At the far end of a belt module this piece holds an idler pulley, 51 mm across and 30 wide, on a fixed axle 15 mm thick and 75 long, and must let a key at the module's end move it from 7 mm toward the module to 5 mm away, under a belt pull of up to 2,100 N. From the idler's axis (x toward the module, y along the axle, z up), the module's end face lies at x = 45 with M5 threads at y ±24, z −25 and y ±29, z 27; the 25 mm wide belt leaves at z ±25; the frame lies at z = −47; and two buffers with 10 mm long M6 studs face the module at y ±12, z 37. The axle has M6 cross threads at y ±29, dust must be kept out except where the belt passes, and 40 are needed a year.

I mill a 90 mm cube of 6061, because a casting's tooling won't pay for 40 a year.

A pocket open at the top, 70 × 34 mm, takes the idler from above. It leaves 2 mm beside the pulley and 3.5 mm at each end of its travel, but only 0.3 mm between the flanges' edges and the pocket's rounded corners there. One window toward the module lets out both runs of belt.

The axle lies in a slot 15.1 mm wide through both side walls, long enough for the 12 mm of travel. Two M6 screws from the outer end face draw it back, 1,050 N each. Their heads sit in counterbores, so a key reaches them with everything fitted.

Square recesses, 4 mm deep, take flush caps that shut the slot, and four M3 threads on top take a cover. Four long M5 screws run through the block into the module, with heads sunk 22 mm. The buffers' threads break into the pocket, leaving 9 mm of thread.

CAD program (CadQuery, mm):

```python
"""X return housing."""

import cadquery as cq

PITCH = {3: 0.5, 4: 0.7, 5: 0.8, 6: 1, 8: 1.25, 12: 1.75}
CORE = {3: 2.5, 4: 3.3, 5: 4.2, 6: 5, 8: 6.8, 12: 10.2}  # tap drills
CLEARANCE = {3: 3.4, 4: 4.5, 5: 5.5, 6: 6.6, 8: 9}
COUNTERBORE = {4: 7.5, 5: 9, 6: 11}
LEAD_IN = 0.5

JOURNAL_D = 15
BEARING_D = 32
CAP_SIDE = 52
CAP_T = 4
CAP_R = 6
CAP_SPIGOT = 2.9
CAP_SCREW_AT = 19
CAP_PLAY = 0.2
END_FLOAT = 0.1  # between each cap's spigot and the floor of its relief
BEARING_DEPTH = CAP_T + CAP_SPIGOT + END_FLOAT
POCKET_W = 34
POCKET_FLOOR = -28
POCKET_R = 8.5
WINDOW_W, WINDOW_TOP, WINDOW_R, WINDOW_END = 30, 27.5, 4.5, 20
COVER_SCREW_X = 33
COVER_SCREW_Y = 22
HOUSING_GRIP = 68  # under the heads of the M5 x 80 screws
IDLER_TRAVEL = (-5, 7)
IDLER_POCKET_X = (-34, 36)
AXLE_SLOT_W = JOURNAL_D + 0.1
TENSION_Y, TENSION_SEAT, CAP_RELIEF_D = 29, -38, BEARING_D + 2
BUFFER_THREAD = 17

# +x toward the module's body, y along the shaft, +z toward the carriage
X_AXIS_H = 47
HALF_L, HALF_W, LOW, HIGH = 45, 45, -X_AXIS_H, 43
X_PORTS = [(y, z - X_AXIS_H) for at, z in ((24, 22), (29, 74)) for y in (-at, at)]
X_BUFFERS = [(-12, 37), (12, 37)]


def tapped(part, mouth, dx, dy, m, depth):
    """Four blind tapped holes, with their tap drills running on below the thread."""
    return (
        part.copyWorkplane(mouth)
        .rarray(dx, dy, 2, 2)
        .hole(m, depth)
        .copyWorkplane(mouth)
        .rarray(dx, dy, 2, 2)
        .hole(CORE[m], depth + 3 * PITCH[m])
    )


def make_x_return_housing():
    """The idler's axle slides in a slot through both walls; the caps shut it."""
    housing = cq.Workplane("XY", origin=(0, 0, LOW)).box(
        2 * HALF_L, 2 * HALF_W, HIGH - LOW, centered=(True, True, False)
    )

    # the pulley's pocket
    pocket = (
        cq.Workplane("XY", origin=(sum(IDLER_POCKET_X) / 2, 0, POCKET_FLOOR))
        .rect(IDLER_POCKET_X[1] - IDLER_POCKET_X[0], POCKET_W)
        .extrude(HIGH - POCKET_FLOOR)
        .edges("|Z")
        .fillet(POCKET_R)
    )
    # both runs of the belt leave here
    window = (
        cq.Workplane("YZ", origin=(WINDOW_END, 0, (WINDOW_TOP + POCKET_FLOOR) / 2))
        .rect(WINDOW_W, WINDOW_TOP - POCKET_FLOOR)
        .extrude(HALF_L)
        .edges("|X")
        .fillet(WINDOW_R)
    )
    housing = housing.cut(pocket).cut(window)

    # the caps lie flush
    cap = (
        cq.Workplane("XY")
        .box(CAP_SIDE + 2 * CAP_PLAY, 2 * CAP_T, CAP_SIDE + 2 * CAP_PLAY)
        .edges("|Y")
        .fillet(CAP_R + CAP_PLAY)
    )
    for side in (-1, 1):
        housing = housing.cut(cap.translate((0, side * HALF_W, 0)))

    # body screws, from the outer end
    outer_end = cq.Workplane(cq.Plane(origin=(-HALF_L, 0, 0), xDir=(0, -1, 0), normal=(-1, 0, 0)))
    housing = (
        housing.copyWorkplane(outer_end)
        .pushPoints(X_PORTS)
        .cboreHole(CLEARANCE[5], COUNTERBORE[5], 2 * HALF_L - HOUSING_GRIP, 2 * HALF_L)
    )

    # buffers
    housing = (
        housing.copyWorkplane(cq.Workplane("YZ", origin=(HALF_L, 0, 0)))
        .pushPoints(X_BUFFERS)
        .hole(6, BUFFER_THREAD)
    )

    # cover and cap screws
    cap_seat = HALF_W - CAP_T
    housing = tapped(housing, cq.Workplane("XY", origin=(0, 0, HIGH)), 2 * COVER_SCREW_X, 2 * COVER_SCREW_Y, 3, 8)
    for mouth in (
        cq.Workplane("XZ", origin=(0, -cap_seat, 0)),
        cq.Workplane("ZX", origin=(0, cap_seat, 0)),
    ):
        housing = tapped(housing, mouth, 2 * CAP_SCREW_AT, 2 * CAP_SCREW_AT, 4, 10)

    # clears the cap's spigot
    relief_r = CAP_RELIEF_D / 2
    relief_floor = HALF_W - BEARING_DEPTH
    relief = (
        cq.Workplane("XY")
        .polyline(
            [
                (0, relief_floor),
                (relief_r, relief_floor),
                (relief_r, cap_seat - LEAD_IN),
                (relief_r + LEAD_IN, cap_seat),
                (0, cap_seat),
            ]
        )
        .close()
        .revolve(360, (0, 0, 0), (0, 1, 0))
    )
    housing = housing.cut(relief).cut(relief.mirror("XZ"))

    axle_slot = (
        cq.Workplane("XZ")
        .center(sum(IDLER_TRAVEL) / 2, 0)
        .slot2D(IDLER_TRAVEL[1] - IDLER_TRAVEL[0] + AXLE_SLOT_W, AXLE_SLOT_W)
        .extrude(HALF_W, both=True)
    )
    housing = housing.cut(axle_slot)

    # tension screws
    return (
        housing.copyWorkplane(outer_end)
        .pushPoints([(-TENSION_Y, 0), (TENSION_Y, 0)])
        .cboreHole(CLEARANCE[6], COUNTERBORE[6], HALF_L + TENSION_SEAT, HALF_L + IDLER_TRAVEL[0])
    )


result = make_x_return_housing()
```
